- Carries the turning unit of a robot's head: bearing housing, servo and two limit switches.
- Datum: the turning axis, x to the side, y backward (mm).
- Four M6 pillars below: x ±78, y −20.8 and 102.8.
- Bearing housing on top: spigot 45.9 diameter, 4 deep. Three M4 screws on a 66 circle: one at (−33, 0), two at (8, ±32) that run through to stop posts underneath.
- Servo: output on y = 54, facing down; ears against the underside. Its 40.4 × 20 body is centred on y = 64.1. M3 screws, through 4.4 holes in the ears, at x ±5, y 39.35 and 88.85.
- Limit switches underneath: M2 screws at (±38.1, −18.7) and (±34.2, −27.3).
- Load: 3 kg of head and neck, up to 6 N m about the axis.
- 120 a year, indoors.

Everything here has to keep its place relative to one axis, so all the holes go into one flat plate, laser-cut and marked in a single set-up. I choose 5 mm 5052 aluminium. It takes the housing's 4 mm spigot and gives an M4 thread seven turns.

The M2, M3 and single M4 holes are tapped in the plate, so servo and switches need no nuts. Their tapping holes are too small for a clean laser cut through 5 mm, so the laser only marks their centres, and they are drilled 1.6, 2.5 and 3.3 mm. The two M4 holes for the stop posts are plain, because those posts serve as the nuts.

The plate measures 180 × 166 mm, which leaves at least 12 mm from each pillar's centre to the edge. The centre hole is 46.2 mm, 0.3 mm over the spigot. The servo's window is 21 × 41.4 mm, 0.5 mm free all round, so the servo can be shifted to set the gear mesh before its screws are tightened. About 20 mm of metal remains between the two openings.

The model, in FreeCAD:

```python
"""Neck plate."""

import math
import FreeCAD as App
import Part
from FreeCAD import Vector

LEAN = 10
NECK_Z = 1200  # height at which the plane of the robot's leaning column crosses the pan axis
SHOULDER_Y = 41
SIDES = (1, -1)  # the robot's left, right


def sin(a):
    return math.sin(math.radians(a))


def cos(a):
    return math.cos(math.radians(a))


PLATE = 4
CLEAR = {2: 2.4, 3: 3.4, 4: 4.5, 5: 5.5, 6: 6.6, 8: 9}
CHASSIS_Z = 30
DECK_Z = CHASSIS_Z + PLATE
RAIL_Z = DECK_Z + PLATE
BEAM_Z = 1020
POST_W = -70
REAR_POST = tuple(((NECK_Z - z) * sin(LEAN) - POST_W) / cos(LEAN) for z in (RAIL_Z, BEAM_Z))  # y of the column's rear posts at foot and top; the rear pillars stand above the top
FRONT_POST = (114, 2 * SHOULDER_Y - REAR_POST[1])
PAN_RANGE = 60
ROLLER = (6.3, 14.4)
ROLLER_D = 4.8
SWITCH_HOLES = [(-4.75, 0), (4.75, 0)]
SWITCH_STROKE = 2.4
PILLAR_X = 78
NECK_PLATE_T = 5
PAN_HOUSING = [(45.9, 1, 5), (74, 5, 10), (56, 10, 65)], [(39.5, 1, 7), (42, 7, 65)]
PAN_CIRCLE = 66
MODULE = 1.5
GEAR_TEETH = 48
PINION_TEETH = 24
TRIP_PIN_R = 26
PAN_STOP = PAN_RANGE + 4
PAN_POSTS = [(PAN_CIRCLE / 2 * cos(PAN_STOP + 12), s * PAN_CIRCLE / 2 * sin(PAN_STOP + 12)) for s in SIDES]  # they are the nuts of two of the housing's screws
PAN_SCREW = (-PAN_CIRCLE / 2, 0)
PAN_CENTRES = MODULE * (GEAR_TEETH + PINION_TEETH) / 2
SERVO_EARS = [(x, y) for x in (-34.85, 14.65) for y in (-5, 5)]
SERVO_MID = -10.1


def holes(d, span, points=((0, 0),)):
    """Cylinders along z."""
    return [Part.makeCylinder(d / 2, span[1] - span[0], Vector(x, y, span[0])) for x, y in points]


def paired(points):
    return [(s * x, y) for s in SIDES for x, y in points]


def oblong(w, h, r, span, centre=(0, 0)):
    box = Part.makeBox(w, h, span[1] - span[0], Vector(centre[0] - w / 2, centre[1] - h / 2, span[0]))
    middle = (span[0] + span[1]) / 2
    return box.makeFillet(r, [e for e in box.Edges if abs(e.CenterOfMass.z - middle) < 1e-6])


def move(x, y):
    return App.Placement(Vector(x, y, 0), App.Rotation())


def turn(axis, angle):
    return App.Placement(Vector(0, 0, 0), App.Rotation(axis, angle))


X = Vector(1, 0, 0)
Z = Vector(0, 0, 1)


def switch_places(radius, angle):
    """Two limit switches either side of +x, for a cam that reaches that radius."""
    return [turn(Z, s * angle) * move(radius + ROLLER_D / 2 - SWITCH_STROKE, 0) * turn(X, 180 * (s < 0)) * turn(Z, 90) * move(-ROLLER[0], -ROLLER[1]) for s in SIDES]


def switch_holes(places):
    points = [at.multVec(Vector(x, y, 0)) for at in places for x, y in SWITCH_HOLES]
    return [(p.x, p.y) for p in points]


PAN_SWITCHES = [turn(Z, -90) * at for at in switch_places(TRIP_PIN_R + 2, PAN_RANGE + 6)]  # they trip 2 degrees past the pan range

through = (0, NECK_PLATE_T)
plate = oblong(2 * PILLAR_X + 24, 166, 12, through, (0, 33))
cuts = holes(PAN_HOUSING[0][0][0] + 0.3, through)
cuts.append(oblong(21, 41.4, 1, through, (0, PAN_CENTRES - SERVO_MID)))
cuts += holes(CLEAR[6], through, paired([(PILLAR_X, FRONT_POST[1]), (PILLAR_X, REAR_POST[1])]))
cuts += holes(4, through, [PAN_SCREW])
cuts += holes(CLEAR[4], through, PAN_POSTS)
cuts += holes(3, through, [(y, PAN_CENTRES - x) for x, y in SERVO_EARS])
cuts += holes(2, through, switch_holes(PAN_SWITCHES))

result = plate.cut(cuts)
Part.show(result)
```
